Standing on a turning cradle, this post carries a small replaceable tip that locates a workpiece. Take x outward from the turning axis, y across, and heights from the cradle's deck. A lug, 16 mm wide and 19.5 mm high, has its face at x = 42.5 and M3 clearance holes at y = 0, heights 5.2 and 15.2. A groove in the deck, 6 mm wide and 3.3 mm deep, runs square to the 45° line between x and y, 21.9 mm out. The tip sits at height 35.4, against a front face at x = 10.4; its M2.5 screw is at (15.8, 4.8) and reaches 4.9 mm down. In its underside is a slot 4.4 mm wide and 1.4 mm deep along y = 4.8, from a round end centred at x = 14.5 to x = 19.5. An identical post stands half a turn away. A 20 N push acts at height 41. 400 a year.

Front face and back set where the workpiece sits, so the length between them, 32.1 mm, is what has to be exact. I mill the post from stainless 420, harden it, grind back, front face and top, and polish the rest.

A tongue 5.8 mm wide and 3 mm high lies in the groove and places the post sideways while two M3 screws draw its back to the lug. Being at 45°, the tongue doesn't stop the back from seating.

The body is 31 mm wide and 28.7 mm high. Toward the axis it narrows to a nose 5.4 mm wide. A pillar rises there to 35.4 mm and a block at the lug to 37.6 mm.

On the pillar a tenon 4.35 mm wide and 1.2 mm high enters the tip's slot with 0.05 mm play, which keeps the tip square within 0.6° on a single screw. The foot also has a cross groove 5 mm wide, and the top an arrow-shaped recess.

CAD program (FreeCAD, mm):

```python
"""Post."""

import math
import FreeCAD as App
import Part
from FreeCAD import Vector

PITCH = {2.5: 0.45, 3: 0.5, 4: 0.7, 5: 0.8, 10: 1, 14: 1}
POINT = 140  # carbide drills
EDGE = 0.4  # chamfer on the tenon's top edge
LEAD = 0.3  # chamfer on the top edges of block and pillar
CRADLE_END = 48.5
LUG_X = 42.5
LUG_SCREWS = (5.2, 15.2)
WAY_ANGLE = 45
WAY_OFFSET = 21.9
POST_NOSE, POST_W, POST_STEP, POST_H, POST_BEVEL, POST_NOSE_Y = 10.4, 31, 28.7, 37.6, 6.8, 1
BLOCK_Y, BLOCK_X, BLOCK_CORNER = -9.8, (26.9, 25.7), 0.5
PILLAR_X, PILLAR_Y, PILLAR_H = 19.5, 1.5, 35.4
TONGUE_W, TONGUE_H = 5.8, 3
KEYWAY_OFFSET, KEYWAY_W, KEYWAY_DEPTH = 10.6, 5, 3
MARK_Y, MARK_FROM, MARK_TO, MARK_W, MARK_DEPTH, MARK_R = 3.5, 27.6, 33, 6.6, 0.6, 0.55
MARK_HOLE_X, MARK_HOLE_D, MARK_HOLE = 29.1, 2, 3
MARK_STEM_W, MARK_STEM_DEPTH = 3, 0.4
POST_THREAD, POST_DRILL = 7.5, 9
TIP_SCREW = (15.8, 4.8)
TIP_THREAD, TIP_DRILL = 7, 8.5
TENON_X, TENON_W, TENON_H, TENON_PLAY, TENON_ROOM = 14.5, 4.4, 1.2, 0.05, 0.2  # a tenon on the pillar keeps the tip square within 0.6 degrees
UP = Vector(0, 0, 1)


def core(size):
    return round(size - PITCH[size], 2)


def prism(plan, z, height):
    """Extrudes an outline of (x, y) points up from z."""
    points = [Vector(x, y, z) for x, y in plan]
    return Part.Face(Part.makePolygon(points + points[:1])).extrude(UP * height)


def edges_at(shape, z):
    """The edges centred at this height."""
    return [e for e in shape.Edges if abs(e.CenterOfMass.z - z) < 1e-4]


def hole(point, normal, *steps):
    """A stepped hole of (diameter, depth) down from a point, against the outward normal, with a drill point."""
    down = normal * -1
    tools, top = [], 0
    for d, depth in steps:
        tools.append(Part.makeCylinder(d / 2, depth - top, point + down * top, down))
        top = depth
    r = steps[-1][0] / 2
    tools.append(Part.makeCone(r, 0, r / math.tan(math.radians(POINT / 2)), point + down * top, down))
    return tools[0].multiFuse(tools[1:]).removeSplitter()


def post_plans():
    """Outlines of the post on +X: its body, the block at the lug and the pillar under the finger tip."""
    y = POST_W / 2
    heel = [(LUG_X, y - POST_BEVEL), (LUG_X - POST_BEVEL, y)]
    wedge = [(PILLAR_X, y), (POST_NOSE, y - PILLAR_X + POST_NOSE)]
    body = [*heel, *wedge, (POST_NOSE, POST_NOSE_Y), (POST_NOSE + POST_NOSE_Y + y, -y), (LUG_X, -y)]
    (front, rear), c = BLOCK_X, BLOCK_CORNER
    block = [*heel, (rear + c, y), (rear, y - c), (front, BLOCK_Y + c), (front + c, BLOCK_Y), (LUG_X - c, BLOCK_Y), (LUG_X, BLOCK_Y + c)]
    pillar = [*wedge, (POST_NOSE, PILLAR_Y), (PILLAR_X, PILLAR_Y)]
    return body, block, pillar


def mark_corners():
    return [(MARK_FROM, MARK_Y - MARK_W / 2), (MARK_TO, MARK_Y), (MARK_FROM, MARK_Y + MARK_W / 2)]


def tenon_plan(nose, width):
    """Round about x = nose, and straight from there to the pillar's back."""
    y, r, z = TIP_SCREW[1], width / 2, PILLAR_H
    start, end = Vector(nose, y + r, z), Vector(nose, y - r, z)
    arc = Part.Arc(start, Vector(nose - r, y, z), end).toShape()
    sides = Part.makePolygon([end, Vector(PILLAR_X, y - r, z), Vector(PILLAR_X, y + r, z), start])
    return Part.Face(Part.Wire([arc] + sides.Edges))


body, block, pillar = post_plans()

block_solid = prism(block, 0, POST_H)
block_solid = block_solid.makeChamfer(LEAD, edges_at(block_solid, POST_H))

pillar_solid = prism(pillar, 0, PILLAR_H)
pillar_solid = pillar_solid.makeChamfer(
    LEAD, [e for e in edges_at(pillar_solid, PILLAR_H) if POST_NOSE + 1 < e.CenterOfMass.x < PILLAR_X - 1])

tenon = tenon_plan(TENON_X + TENON_ROOM, TENON_W - TENON_PLAY).extrude(UP * TENON_H)
tenon = tenon.makeChamfer(
    EDGE, [e for e in edges_at(tenon, PILLAR_H + TENON_H) if e.CenterOfMass.x < PILLAR_X - 1])

tongue = Part.makeBox(TONGUE_W, 2 * CRADLE_END, TONGUE_H, Vector(WAY_OFFSET - TONGUE_W / 2, -CRADLE_END, -TONGUE_H))
tongue = tongue.rotated(Vector(0, 0, 0), UP, WAY_ANGLE).common(prism(body, -TONGUE_H, TONGUE_H))

post = prism(body, 0, POST_STEP).multiFuse([block_solid, pillar_solid, tenon, tongue]).removeSplitter()

keyway = Part.makeBox(KEYWAY_W, 2 * CRADLE_END, KEYWAY_DEPTH + TONGUE_H,
                      Vector(KEYWAY_OFFSET - KEYWAY_W / 2, -CRADLE_END, -TONGUE_H))
post = post.cut(keyway.rotated(Vector(0, 0, 0), UP, WAY_ANGLE - 90))

mark = prism(mark_corners(), POST_H - MARK_DEPTH, MARK_DEPTH)
mark = mark.makeFillet(MARK_R, edges_at(mark, POST_H - MARK_DEPTH / 2))  # round corners
post = post.cut(mark)
stem = Part.makeBox(MARK_HOLE_X - min(BLOCK_X), MARK_STEM_W, MARK_STEM_DEPTH,
                    Vector(min(BLOCK_X), MARK_Y - MARK_STEM_W / 2, POST_H - MARK_STEM_DEPTH))
post = post.cut(stem)

post = post.cut(hole(Vector(MARK_HOLE_X, MARK_Y, POST_H), UP, (MARK_HOLE_D, MARK_HOLE)))
post = post.cut(hole(Vector(*TIP_SCREW, PILLAR_H + TENON_H), UP, (2.5, TIP_THREAD), (core(2.5), TIP_DRILL)))
for z in LUG_SCREWS:
    post = post.cut(hole(Vector(LUG_X, 0, z), Vector(1, 0, 0), (3, POST_THREAD), (core(3), POST_DRILL)))

result = post.removeSplitter()
Part.show(result)
```
